Two of these end the outward stroke of an air-driven slide, so 2,400 are needed a year.

- Sits on a hardened, chromed shaft of about 15.85 mm, which must not be marked or drilled.
- Its front face meets a urethane bumper, 34.9 mm outside, 16 mm bore, 6.35 mm thick.
- It must be set anywhere along the shaft at assembly, so that the stroke comes out at 25.4 mm, and then stay there.
- Load: half of 394 N of thrust, so 197 N along the shaft, plus the landing of a 16 kg mass shared by two. The mass is normally slowed by air first.
- Tools reach it from the side; the shaft's rear end is open.
- Indoors, some oil mist.

A clamp grips the shaft without marking it and can be set anywhere, which a set screw or a pinned ring can't do.

The ring is turned from free-cutting steel, 33.3 mm outside and 11.1 mm thick, so its face covers most of the bumper. It is then cross-drilled, tapped, slit and blackened. The saw cut is 1.2 mm wide. It runs through the bore and 3 mm into the far wall, which leaves 5.7 mm there as a hinge.

A 10-32 cap screw crosses the slit 12.2 mm from the axis, with its head seated in a counterbore. At 7 N m it pulls about 7/(0.2 × 0.00483) = 7.2 kN. With a friction factor of 0.12 on both halves the grip is at least 1.7 kN, over eight times the thrust's share. The front face also has a shallow ring groove, 23.5 mm across.

The part in CadQuery (millimetres):

```python
"""Collar. The slit opens toward -x; the screw goes in from +y; the grooved face meets the bumper."""

import cadquery as cq

IN = 25.4
EDGE = 0.4  # edge break
UNF_10 = 4.83  # 10-32 UNF
SHAFT_FIT = 0.625 * IN  # bore of the collars
COLLAR_D, COLLAR_T = 1.3125 * IN, 0.4375 * IN
SLIT_W, SLIT_PAST = 1.2, 11  # the saw runs on into the far wall, which is the hinge
CLAMP_OFFSET, CLAMP_SEAT, CLAMP_HOLE_D, CLAMP_CBORE_D = 12.2, 3.5, 5.1, 8.3
FACE_GROOVE_D, FACE_GROOVE_DEPTH = 23.5, 0.35


def profile(*points, plane="XZ"):
    """Half the section of a round piece, from (diameter, z) corners."""
    return cq.Workplane(plane).polyline([(d / 2, z) for d, z in points]).close()


collar = (
    cq.Workplane("XY")
    .circle(COLLAR_D / 2)
    .circle(SHAFT_FIT / 2)
    .extrude(COLLAR_T)
    .edges("%CIRCLE")
    .chamfer(EDGE)
)

wide = 2 * FACE_GROOVE_DEPTH
groove = profile(
    (FACE_GROOVE_D - wide, COLLAR_T),
    (FACE_GROOVE_D, COLLAR_T - FACE_GROOVE_DEPTH),
    (FACE_GROOVE_D + wide, COLLAR_T),
).revolve(360, (0, 0, 0), (0, 1, 0))

clamp = cq.Workplane("XZ", origin=(-CLAMP_OFFSET, 0, COLLAR_T / 2))
thread = clamp.circle(UNF_10 / 2).extrude(COLLAR_D / 2)
clearance = clamp.circle(CLAMP_HOLE_D / 2).extrude(-COLLAR_D / 2)
cbore = clamp.workplane(offset=-CLAMP_SEAT).circle(CLAMP_CBORE_D / 2).extrude(-COLLAR_D / 2)

slit = (
    cq.Workplane("XY")
    .box(COLLAR_D, SLIT_W, COLLAR_T, centered=(False, True, False))
    .translate((SLIT_PAST - COLLAR_D, 0, 0))
)

result = collar.cut(groove).cut(thread).cut(clearance).cut(cbore).cut(slit)
```
